This wheel drives a robot's elbow and also stops it. A 6 mm GT2 belt from a 16-tooth pulley must be geared down 3:1, with up to 0.7 N m at the elbow. The shaft is 19 mm, knurled, with two flats 17 mm apart. Heights count from the wheel's lower face, which bears on a wave washer of 20.3 to 23 mm diameter pushing 40 N; a separate flange and a circlip close the top at 7.7 mm. Below lies a fixed bearing housing of 15.8 mm radius, its top at -0.9. Two rubber-sleeved pins, 6.3 mm across, stand on a 19.3 mm radius, 238 degrees apart, between -4.6 and -0.8. The joint must turn 169 degrees between them. A child's pull can press the wheel against a pin with 229 N. We use 20,000 a year, indoors and without grease.

Three to one from 16 teeth means 48, on a pitch radius of 15.3 mm. Moulded acetal gives the teeth straight from the cavity and runs dry against the belt.

The toothed rim is 6.7 mm wide for the 6 mm belt, with a 1 mm flange below. The bore is 0.08 mm tighter than shaft and flats, so there is no play when the drive reverses.

The stop is a lug outside the housing, from 16.6 to 21.8 mm radius, reaching down 3.4 mm to overlap the pins by 2.6. It spans 50 degrees. With 9.4 degrees for half of each sleeve, 238 - 50 - 18.8 leaves the 169 degrees of travel.

The lug hangs on a 1.5 mm web. At 16.4 mm radius the pull becomes 270 N over about 21 mm², or 13 MPa in shear, which acetal bears. The lug is hollowed to side walls of 1.5 mm, and a ribbed ring is cored out of the hub, so that no thick section sinks.

The model, in FreeCAD:

```python
"""Elbow pulley."""

import math
import FreeCAD as App
import Part
from FreeCAD import Vector

DRAFT, LEAST_DRAFT = 1, 0.6
BELT_PITCH = 2
BELT_LAND = 0.254
BELT_GROOVE = (0.75, 1.3, 1.12, 0.5)  # the GT2 pulley's groove: depth, width at the mouth and at the bottom, corner radius
ELBOW_TEETH = (48, 16)
ELBOW_SHAFT = dict(d=20, hub=19, flats=17)
PULLEY_PRESS = 0.08  # the pulleys' bores are so much tighter than seat and flats
ELBOW_PULLEY = dict(teeth=ELBOW_TEETH[0], shaft=ELBOW_SHAFT, z=(0, 1, 7.7), cored=(11.6, 12.9), lug=(16.6, 21.8, 25, 3.4, 0.5))


def polar(r, angle, about=(0, 0)):
    return about[0] + r * math.cos(math.radians(angle)), about[1] + r * math.sin(math.radians(angle))


def polygon(*points):
    corners = [Vector(*p) for p in points]
    return Part.Face(Part.makePolygon(corners + corners[:1]))


def turned(*points):
    """A section (radius, z), revolved about z from +y, where the seam falls in a rib or a flat."""
    return polygon(*[(0, r, z) for r, z in points]).revolve(Vector(0, 0, 0), Vector(0, 0, 1), 360)


def rib(r0, r1, angle, thick, z0, z1, slope=LEAST_DRAFT):
    """A radial rib from r0 to r1, as thick as given at its root z0."""
    root = thick / 2
    tip = root - abs(z1 - z0) * math.tan(math.radians(slope))
    section = polygon((r0, -root, z0), (r0, root, z0), (r0, tip, z1), (r0, -tip, z1))
    return section.extrude(Vector(r1 - r0, 0, 0)).rotated(Vector(0, 0, 0), Vector(0, 0, 1), angle)


def pitch_radius(teeth):
    return teeth * BELT_PITCH / (2 * math.pi)


def toothed_rim(teeth, z0, z1):
    """A GT2 wheel; one groove lies on +x."""
    r, (deep, mouth, bottom, corner) = pitch_radius(teeth) - BELT_LAND, BELT_GROOVE
    groove = polygon((r - deep, -bottom / 2, z0), (r + 0.3, -mouth / 2, z0),
                     (r + 0.3, mouth / 2, z0), (r - deep, bottom / 2, z0)).extrude(Vector(0, 0, z1 - z0))
    corners = [e for e in groove.Edges
               if abs(e.CenterOfMass.x - (r - deep)) < 1e-4 and abs(e.CenterOfMass.y) > bottom / 4]
    groove = groove.makeFillet(corner, corners)
    grooves = [groove.rotated(Vector(0, 0, 0), Vector(0, 0, 1), i * 360 / teeth) for i in range(teeth)]
    return Part.makeCylinder(r, z1 - z0, Vector(0, 0, z0)).cut(grooves)


def sector(r0, r1, half, z0, z1, inset=0, slope=DRAFT):
    """A part of a ring, half degrees to each side of +x, raised or sunk from z0 to z1, narrowing by its draft."""
    narrowing = abs(z1 - z0) * math.tan(math.radians(slope))
    ring = turned((r0 + inset, z0), (r1 - inset, z0), (r1 - inset - narrowing, z1), (r0 + inset + narrowing, z1))
    apex = (inset / math.sin(math.radians(half)), 0)
    wedge = polygon((*apex, z0), (*polar(2 * r1, -half, apex), z0), (*polar(2 * r1, half, apex), z0))
    return ring.common(wedge.extrude(Vector(narrowing / math.sin(math.radians(half)), 0, z1 - z0)))


def joint_pulley(teeth, shaft, z, cored, lug):
    (hub, flange, top), r = z, pitch_radius(teeth)
    rim = toothed_rim(teeth, flange, top)
    disc = Part.makeCylinder(r + 1.1, flange - hub, Vector(0, 0, hub))

    # the lug meets the stops
    r0, r1, half, reach, web = lug
    pulley = rim.multiFuse([disc,
                            sector(cored[1] + 0.2, r0 + 1, half - 1, flange, -web),
                            sector(r0, r1, half, flange, -reach)]).removeSplitter()
    hollow = sector(r0, r1, half, -reach, hub, 1.5)

    room = turned((cored[0] - 0.05, hub), (cored[1] + 0.05, hub), (cored[1] - 0.07, top - 2), (cored[0] + 0.07, top - 2))
    room = room.cut([rib(cored[0] - 1, cored[1] + 1, a, 1.4, top - 1, hub - 1) for a in range(30, 360, 60)])

    # the bore, pressed on the shaft, and its lead-in
    lead = 0.4
    seat = (shaft["hub"] - PULLEY_PRESS) / 2
    flat = (shaft["flats"] - PULLEY_PRESS) / 2
    x = -shaft["d"]
    flats = polygon((x, -flat - lead, 0), (x, flat + lead, 0), (x, flat, lead),
                    (x, flat, top), (x, -flat, top), (x, -flat, lead)).extrude(Vector(2 * shaft["d"], 0, 0))
    bore = turned((0, 0), (seat + lead, 0), (seat, lead), (seat, top), (0, top)).common(flats)

    return pulley.cut(hollow).cut(room).cut(bore)


result = joint_pulley(**ELBOW_PULLEY)
Part.show(result)
```
